- Clamps a rubber spring element under a robot's side rail; a wheel's swing arm hangs on that element.
- Datum: the element's axis, square to the rail and 16 mm below it.
- Element: 32 mm square housing, 80 mm long. It must neither slip nor turn.
- Rail: 40 mm wide, with a 10 mm slot along the middle of its underside. M8 screws from below, 27 mm ahead of and behind the datum, pass a thin keeper plate and reach nuts in the slot.
- A 6 mm hole in the slot's floor, 12.5 mm above the rail's underside and 45 mm behind the datum, fixes the place along it.
- A travel buffer on an M6 screw sits 45 mm from the datum, 20 degrees below level toward the rear, starting 19 mm outboard of the rail's middle.
- One part must serve both sides of the robot.
- Loads: 310 N vertical in a bump, 21 Nm tilting about the rail.
- Four a year, outdoors.

The housing has to be gripped, so the notch is 31.5 mm deep for a 32 mm element. The two M8 screws then squeeze it against the rail before the saddle touches. Across, the notch is 32.4 mm, so the element drops in by hand.

I mill the saddle from 6061, 38 mm wide, nearly the full rail. The 21 Nm tilt over half that width is 1.1 kN, which two M8 screws hold. There are 11 mm of metal under the element.

Screws alone would let the saddle sit askew. Two tongues, 9.9 mm wide and 4 high, stand in the rail's slot and square it. A dowel pressed in at 45 mm sets its place along the rail. It is 30 mm long and must stand 12.5 mm above the tongue to enter the slot's floor by 3.5 mm, so it isn't pressed to the bottom of its hole. The block runs further to the rear, to 52 mm, to hold that dowel and the buffer's thread. The M6 thread is cut in both side faces, so the same piece fits left and right.

The part in CadQuery (millimetres):

```python
"""Saddle. x runs along the rail and z across it; the notch is shallower than the element, so that the screws squeeze it."""

from math import cos, radians, sin
import cadquery as cq

PITCH = {3: 0.5, 4: 0.7, 5: 0.8, 6: 1.0, 8: 1.25, 12: 1.75}
TAP_DRILL = {3: 2.5, 4: 3.3, 5: 4.2, 6: 5.0, 8: 6.8}
DOWEL_SEAT = 5.98
M6_TAP = 13
SLOT = 10
BIG_ELEMENT = (32, 80, 18, 12, 6)
HOUSING_PLAY = 0.4
ARM_DROP = 20
ARM_WINDOW_AT = 45
ARM_RUN, ARM_FALL = cos(radians(ARM_DROP)), sin(radians(ARM_DROP))
SADDLE_W, SADDLE_Y, SADDLE_Z, SADDLE_SCREW, SADDLE_HOLE = 38, (-43, 52), (-27, 15.5), 27, 8.4
TONGUE_W = SLOT - 0.1
TONGUE_H = 4
TONGUE_FROM = 38
SADDLE_DOWEL = 45
DOWEL_DEPTH = 21
SADDLE_STOP = (ARM_WINDOW_AT * ARM_RUN, -ARM_WINDOW_AT * ARM_FALL)


def tap_drill_depth(d, depth):
    return depth + 3 * PITCH[d]


def tapped(body, plane, d, depth):
    """A blind thread at the origin of the plane."""
    return (
        body.copyWorkplane(cq.Workplane(plane))
        .pushPoints([(0, 0)])
        .hole(d, depth)
        .pushPoints([(0, 0)])
        .hole(TAP_DRILL[d], tap_drill_depth(d, depth))
    )


def block(x, y, width):
    return (
        cq.Workplane("XY")
        .box(x[1] - x[0], y[1] - y[0], width, centered=(False, False, True))
        .translate((x[0], y[0], 0))
    )


size, top = BIG_ELEMENT[0], SADDLE_Z[1]
part = block(SADDLE_Y, SADDLE_Z, SADDLE_W)
for ends in ((SADDLE_Y[0], -TONGUE_FROM), (TONGUE_FROM, SADDLE_Y[1])):
    part = part.union(block(ends, (top, top + TONGUE_H), TONGUE_W))
part = part.cut(cq.Workplane("XY").box(size + HOUSING_PLAY, size, SADDLE_W))

# On the ZX plane the local coordinates are (z, x)
part = (
    part.copyWorkplane(cq.Workplane("ZX", origin=(0, top, 0)))
    .pushPoints([(0, -SADDLE_SCREW), (0, SADDLE_SCREW)])
    .hole(SADDLE_HOLE)
)
part = (
    part.copyWorkplane(cq.Workplane("ZX", origin=(0, top + TONGUE_H, 0)))
    .pushPoints([(0, SADDLE_DOWEL)])
    .hole(DOWEL_SEAT, DOWEL_DEPTH)
)
for side in (-1, 1):
    face = cq.Plane(origin=(*SADDLE_STOP, side * SADDLE_W / 2), xDir=(1, 0, 0), normal=(0, 0, side))
    part = tapped(part, face, 6, M6_TAP)

result = part
```
